We need a lid that keeps rain and dirt off the electronics in a drone's hub. It comes off whenever an arm is unplugged. Heights count from the top of the hub's floor plate, radii from its centre.

The floor plate is 2.3 thick and reaches 232.5 toward the arms and 221.5 between them; the lid should hide its edge. A roof plate reaches 229 and 218, with its top at 52.3. Bolt heads and the flight controller rise to 57.

Six arms, 50 mm square, leave the hub every 60 degrees from 0, between heights 0 and 50. Midway between them, six lugs have outward M3 threads at height 6.35, in faces 222.35 from the centre.

It sees sun, rain and handling, but no flight loads. Make 100 a year.

The lid is large, thin and unloaded, and it lives in the sun. ASA sheet bears that, and at 100 a year a thermoforming tool suits a shell about 470 mm across.

Forming sets the shape. The wall leans in by 2 degrees so that it leaves the tool. Outward edges are rounded, 4 mm outside and 2 inside, so that the 2 mm sheet isn't drawn thin over a sharp corner. The valleys where the ridge and wings meet the deck bend the sheet by up to 34 degrees, and a sharp one would be a notch where a crack can start. So the sheet is formed over the tool, its underside against it, and the tool is finished with a ball cutter 8 mm across and none smaller. This leaves every valley a radius of 4 mm inside, and so 2 outside. The program draws the valleys as plain lines, because the radius lifts the sheet there by less than 0.2 mm.

The flat deck is at 66, so its underside clears the flight controller by 7 mm. A nose ridge and two side wings rise to 91 and 88.

The skirt ends 1.8 below the floor plate's top and covers most of its edge. Six notches, 52 wide and open at the bottom, let the lid drop straight over the arms with 1 mm of play at the sides and top. Six 3.4 mm holes meet the lugs. Notches and holes are routed after forming.

CAD program (CadQuery, mm):

```python
"""Cover. The top of the hub's floor plate, from which the brief counts heights, lies at z = 755."""

import math
import cadquery as cq

ARMS, ARM_Z = 6, 780
CLEAR = {2.5: 2.9, 3: 3.4, 4: 4.5, 5: 5.5, 6: 6.6}
ROOT = 50
PLATE = 2.28
FLOOR_Z, ROOF_Z = ARM_Z - ROOT / 2, ARM_Z + ROOT / 2
BELLY_Z = FLOOR_Z - PLATE
COVER_ARM, COVER_FLAT, ARM_FACE, FLAT_FACE = 236, 225, 62, 88
SKIRT_Z, DECK_Z, RIDGE_Z, WING_Z = BELLY_Z + 0.5, 821, 846, 843
COVER_WALL, COVER_DRAFT, COVER_EDGE, NOTCH_PLAY = 2, 2, 2, 1
LUG_BAR = 12.7
Z = (0, 0, 1)

ARM_TURNS = [360 / ARMS * k for k in range(ARMS)]
FACE_TURNS = [360 / ARMS * (k + 0.5) for k in range(ARMS)]


def plan(turn, points):
    c, s = math.cos(math.radians(turn)), math.sin(math.radians(turn))
    return [(x * c - y * s, x * s + y * c) for x, y in points]


def hub_outline(inset):
    corners = []
    for arm, face in zip(ARM_TURNS, FACE_TURNS):
        corners += plan(arm, [(COVER_ARM - inset, s * (ARM_FACE / 2 - 0.2 * inset)) for s in (-1, 1)])
        corners += plan(face, [(COVER_FLAT - inset, s * (FLAT_FACE / 2 - 0.05 * inset)) for s in (-1, 1)])
    return corners


def cover_body(inset, bottom):
    """The faceted solid, with every face but the bottom drawn in by inset: a deck, a nose ridge and two wings inside one drafted wall."""
    lean = math.tan(math.radians(COVER_DRAFT))
    outlines = [
        cq.Wire.makePolygon([cq.Vector(x, y, z) for x, y in hub_outline(inset + lean * (z - SKIRT_Z))], close=True)
        for z in (bottom, RIDGE_Z + 5)
    ]
    wall = cq.Workplane(obj=cq.Solid.makeLoft(outlines, True))

    def under(*facets):
        solid = wall
        for point, normal in facets:
            normal = cq.Vector(*normal).normalized()
            plane = cq.Plane(origin=cq.Vector(*point) - normal * inset, normal=normal)
            solid = solid.cut(cq.Workplane(plane).rect(1000, 1000).extrude(500))
        return solid

    body = under(((0, 0, DECK_Z), Z))
    body = body.union(
        under(((0, 0, RIDGE_Z), Z), ((0, -140, RIDGE_Z), (0, 1, 6)), *(((s * 38, 0, RIDGE_Z), (s * 3, 0, 5)) for s in (-1, 1)))
    )
    for s in (-1, 1):
        body = body.union(
            under(((0, 0, WING_Z), Z), ((s * 140, 0, WING_Z), (-s * 2, 0, 3)), ((0, 40, WING_Z), (0, 1, 6)), ((0, -40, WING_Z), (0, -2, 3)))
        )
    return body.solids()


def cover_skin(body, radius):
    """The body with its outward edges rounded. The valleys get their radius, 4 inside and 2 outside, from the tool's ball cutter, 8 across."""
    shells = body.shell(radius).shells().vals()
    outer = max(shells, key=lambda s: s.BoundingBox().DiagonalLength)
    return cq.Workplane(obj=cq.Solid.makeSolid(outer))


body = cover_body(COVER_EDGE + COVER_WALL, SKIRT_Z - 10)
cover = cover_skin(body, COVER_EDGE + COVER_WALL).cut(cover_skin(body, COVER_EDGE))
cover = cover.cut(cq.Workplane(origin=(0, 0, SKIRT_Z)).rect(1000, 1000).extrude(-100))

notches = (
    cq.Workplane(origin=(0, 0, ROOF_Z + NOTCH_PLAY))
    .polarArray(COVER_ARM, 0, 360, ARMS)
    .rect(20, ROOT + 2 * NOTCH_PLAY)
    .extrude(-(ROOT + 10))
)
cover = cover.cut(notches)

screw = (
    cq.Workplane("YZ", origin=(COVER_FLAT - 0.2 + 2, 0, FLOOR_Z + LUG_BAR / 2))
    .circle(CLEAR[3] / 2)
    .extrude(-8)
)
for turn in FACE_TURNS:
    cover = cover.cut(screw.rotate((0, 0, 0), Z, turn))

result = cover
```
